Under the header of a carousel's opening hangs a loose safety bar. Anything that a rising carrier takes along lifts it, and the machine stops. I need the piece that guides the bar's right end and holds its sensor.

Datum is the centre of the bar's end face. The bar is 25 mm wide and 75 mm high, and rises 45 mm. Two shoulder screws stand out of its end, 3 and 27 mm above the datum, with shoulders of 10 mm diameter and 16 mm length. The header's steel underside is 103 mm above the datum.

The sensor is an M12 barrel, 50 mm long, with a 4 mm range. It must lose the bar after 10 mm of lift. Nothing may stand more than 41 mm beyond the bar's end. Sixty a year, indoors.

A 50 mm sensor facing the bar's end would break the 41 mm limit. It has to look at the bar's side, so the guide wraps round the end as a channel: 56 mm wide, with 38 mm legs, in 4 mm S235.

The web stands 11 mm off the bar. With its own 4 mm, that leaves 1 mm of play under the screws' heads. A slot of 79 x 10.5 mm lets both shoulders rise 45 mm. Two screws in one slot also stop the bar from turning.

The sensor sits in a 12.5 mm hole in the rear leg, 28 mm below the datum. The bar's lower edge is at 37.5 mm below, so after 9.5 mm of lift it passes the sensor's axis. The leg stands 11.5 mm from the bar, and the sensor's nuts set the gap.

The channel is 147 mm high and is welded to the header by its upper end. Laser and brake make it with no tooling.

CAD program (CadQuery, mm):

```python
"""Trip bar guide. The right lug: a channel round the bar's end, with the sensor in its rear leg.

The origin lies on the web's inner face, 11 mm beyond the centre of the bar's end face. X points to the rear, Y up and Z away from the bar.
"""

import cadquery as cq

HEADER_Z = 1930
HEADER_H = 130
HEADER_LOW = HEADER_Z - HEADER_H / 2
TRIP_Z = 1762
TRIP_LUG_W, TRIP_LUG_LOW, TRIP_GUIDE_LEG = 56, -44, 38
TRIP_LUG_T = 4
TRIP_SCREWS = (3, 27)
TRIP_LIFT = 45
TRIP_SENSOR = 28
TRIP_SENSOR_IN = 22


def channel(plane, web, leg, t, length):
    """A folded U with its back on the plane's X axis and its legs toward +Y; the inside radius is one thickness."""
    inside = (
        cq.Workplane(plane)
        .moveTo(0, t)
        .rect(web - 2 * t, leg - t, centered=(True, False))
        .extrude(length)
        .edges("|Y and >Z")
        .fillet(t)
    )
    return (
        cq.Workplane(plane)
        .rect(web, leg, centered=(True, False))
        .extrude(length)
        .edges("|Y and >Z")
        .fillet(2 * t)
        .cut(inside)
    )


def trip_slot():
    """The bar's two shoulder screws rise in it."""
    return (
        cq.Workplane("XY")
        .center(0, (sum(TRIP_SCREWS) + TRIP_LIFT) / 2)
        .slot2D(TRIP_SCREWS[1] - TRIP_SCREWS[0] + TRIP_LIFT + 10, 10.5, 90)
        .extrude(TRIP_LUG_T)
    )


sensor_hole = (
    cq.Workplane("YZ")
    .center(-TRIP_SENSOR, -TRIP_SENSOR_IN)
    .circle(6.25)
    .extrude(TRIP_LUG_W)
)

guide = (
    channel(
        cq.Plane((0, TRIP_LUG_LOW, TRIP_LUG_T), (1, 0, 0), (0, 1, 0)),
        TRIP_LUG_W,
        TRIP_GUIDE_LEG,
        TRIP_LUG_T,
        HEADER_LOW - TRIP_Z - TRIP_LUG_LOW,
    )
    .cut(trip_slot())
    .cut(sensor_hole)
)

result = guide
```
